This is the moving plate of a six-legged teaching platform: students bolt their experiments to it. The datum is its centre, x to the right.

From below, six leg brackets bolt on at (±28.5, −125) mm and at the same pair turned by 120° and 240°. Each has a 54 mm flange and four M6 screws on a 40 mm circle, the first on the x direction, turned with its pair.

On top, payload boards of up to 5 kg use three M6 screws on a 210 mm circle, the first at (0, −105). A camera of up to 1 kg uses four M6 on a 50 mm circle, at 45° to x. Sag under either should stay around half a millimetre.

The plate rides on the legs, so keep it light. It is used indoors, 20 a year, with little money for each.

Stiffness decides this plate, and the supports help: each payload screw sits 35 mm from the two nearest bracket centres, so 5 kg barely bends the sheet. I estimate 0.2 mm with 4 mm acrylic. The camera hangs on the open middle, where I estimate 0.45 mm for 1 kg. Both need a test.

The sheet weighs about 0.27 kg; the same plate in steel would weigh 1.8 kg. Laser cutting makes the outline and all 31 holes in one pass, which suits 20 a year.

The outline is the hexagon through the bracket centres, widened by 27 mm, so its rounded corners end flush with the 54 mm flanges. It measures 299 × 266 mm. Every hole is 6.6 mm, a clearance fit for M6, so boards are held by screws and nuts and no thread is cut in the acrylic. I leave the middle closed, because an opening there would cost the stiffness that the camera needs.

CAD program (CadQuery, mm):

```python
"""Top plate."""

import math
import cadquery as cq

TOP_LONG, TOP_SHORT = 188, 57
SHEET = 4
TOP_RIM = 27
LOAD_PCD = 210
SENSOR_PCD = 50  # four M6 round the tool point for a camera or sensor, on the circle of ISO 9409-1-50-4-M6
M6_CLEAR = 6.6
TOP_PCD = 40


def turn(angle):
    return cq.Location((0, 0, 0), (0, 0, 1), angle)


def corners(front, other):
    """The six corners of a hexagon whose sides are front and other in turn, each turned with its front-like side."""
    apothem = (front + 2 * other) / (2 * math.sqrt(3))
    return [turn(120 * k) * cq.Location((side * front / 2, -apothem, 0)) for k in range(3) for side in (-1, 1)]


TOP_CORNERS = corners(TOP_SHORT, TOP_LONG)


def flange_holes(pcd):
    return [turn(90 * k) * cq.Location((pcd / 2, 0, 0)) for k in range(4)]


def points(places):
    return [p.toTuple()[0][:2] for p in places]


plate = (
    cq.Workplane("XY")
    .polyline(points(TOP_CORNERS))
    .close()
    .offset2D(TOP_RIM)
    .extrude(SHEET)
    .faces(">Z")
    .workplane(origin=(0, 0, 0))
    .pushPoints(points(p * hole for p in TOP_CORNERS for hole in flange_holes(TOP_PCD)))
    .hole(M6_CLEAR)
    .faces(">Z")
    .workplane(origin=(0, 0, 0))
    .polarArray(LOAD_PCD / 2, -90, 360, 3)
    .hole(M6_CLEAR)
    .faces(">Z")
    .workplane(origin=(0, 0, 0))
    .polarArray(SENSOR_PCD / 2, 45, 360, 4)
    .hole(M6_CLEAR)
)

result = plate
```
